The elevator's servo sits inside a thin stabilizer and must be changeable from below with a screwdriver. This cover closes the opening and holds the servo.

Mm from the middle of the opening, on the middle line of the servo's case; x right along that line, y forward, z up:
- Recess 38.6 by 35.6, with a round ear for each screw; ledge at z −6, outer skin at z −8. Inside the ledge the opening is 37 by 34.
- Its screws, 2.2 tapping, can only stand at x ±23, y 0.
- Servo: case 23 (y) by 12 (z), lying from x −14 to 10, its arm to x 13.5, on a shaft at y 5.5, z 0. The ears, 2 thick, rest on a face at x 2, with screws at y ±14, z 0.
- The arm pulls along y at z 16, with 6 N for long and 12.5 N at stall.
- Showers and sun. 20 a year.

The awkward point is the screws: both lie on the case's middle line, while the arm pulls across it. At stall, 12.5 N acting 23 mm above the outer face tries to roll the cover about the line of its own screws, with 290 N mm. Its edges must press on the ledge to resist, so the cover has to be stiff.

A bare 1.2 mm plate would bend. I add a rim that brings the edge to 4.2 mm in height, about 4 to 5 mm wide, round a pocket that clears case and arm. It still gives a little, which shows as a fraction of a degree at the elevator.

Two lugs, 6 mm thick, take the servo's ear screws, and a slot beside them lets the ears down into the rim. It crosses the rim's front and rear sides and leaves them 2.2 mm high there, a weak spot right beside the load. The piece is printed from PETG on its outer face, rim and lugs up, without supports.

The part in CadQuery (millimetres):

```python
"""Elevator servo cover."""

import cadquery as cq

PLAY = 0.3
PILOT = 1.7
CLEAR = 2.4
BOSS = 6
SERVO_L = 23
SERVO_T = 12
SERVO_TOP = 8
SERVO_HOLES = 28
EAR_T = 2
TAIL_SERVO_H = 24
ARM_T = 2
ARM_RISE = 2.5
COVER_T, COVER_LUG, COVER_RIM = 1.2, 6, 4.2
ELEVATOR_BAY = dict(u=19, v=17.5, ear=2, screws=46, face=7.2)
FAR = 400
ALL = (-FAR, FAR)


def about(middle, size):
    return middle - size / 2, middle + size / 2


def block(x, y, z):
    """A box between the given faces."""
    return (
        cq.Workplane("XY")
        .box(abs(x[1] - x[0]), abs(y[1] - y[0]), abs(z[1] - z[0]))
        .translate((sum(x) / 2, sum(y) / 2, sum(z) / 2))
    )


def arm_plane(bay):
    """How far along the servo's axis its arm lies from the middle of the bay."""
    return bay["ear"] + SERVO_TOP + ARM_RISE


bay = ELEVATOR_BAY
base = cq.Workplane("XY", origin=(0, 0, -bay["face"]))

cover = (
    base.rect(2 * bay["u"], 2 * bay["v"]).extrude(COVER_T)
    .union(base.slot2D(bay["screws"] + BOSS + 1, BOSS + 1).extrude(COVER_T))
    .union(base.rect(2 * (bay["u"] - 0.8), 2 * (bay["v"] - 0.8)).extrude(COVER_RIM))
    .cut(block((bay["ear"] + SERVO_TOP - TAIL_SERVO_H - PLAY, arm_plane(bay) + ARM_T), about(0, SERVO_L + 0.4), (COVER_T - bay["face"], 0)))
    .cut(block((bay["ear"], bay["ear"] + EAR_T + PLAY), ALL, about(0, SERVO_T - 2)))
)
for side in (-1, 1):
    cover = cover.union(block((bay["ear"] - COVER_LUG, bay["ear"]), (side * (SERVO_L / 2 + 0.2), side * (bay["v"] - 0.8)), (-bay["face"], 3.2)))

servo_holes = (
    cq.Workplane("YZ", origin=(bay["ear"], 0, 0))
    .pushPoints([(v, 0) for v in about(0, SERVO_HOLES)])
    .circle(PILOT / 2)
    .extrude(-COVER_LUG)
)
cover_screws = (
    base.pushPoints([(u, 0) for u in about(0, bay["screws"])])
    .circle(CLEAR / 2)
    .extrude(COVER_T)
)

result = cover.cut(servo_holes).cut(cover_screws)
```
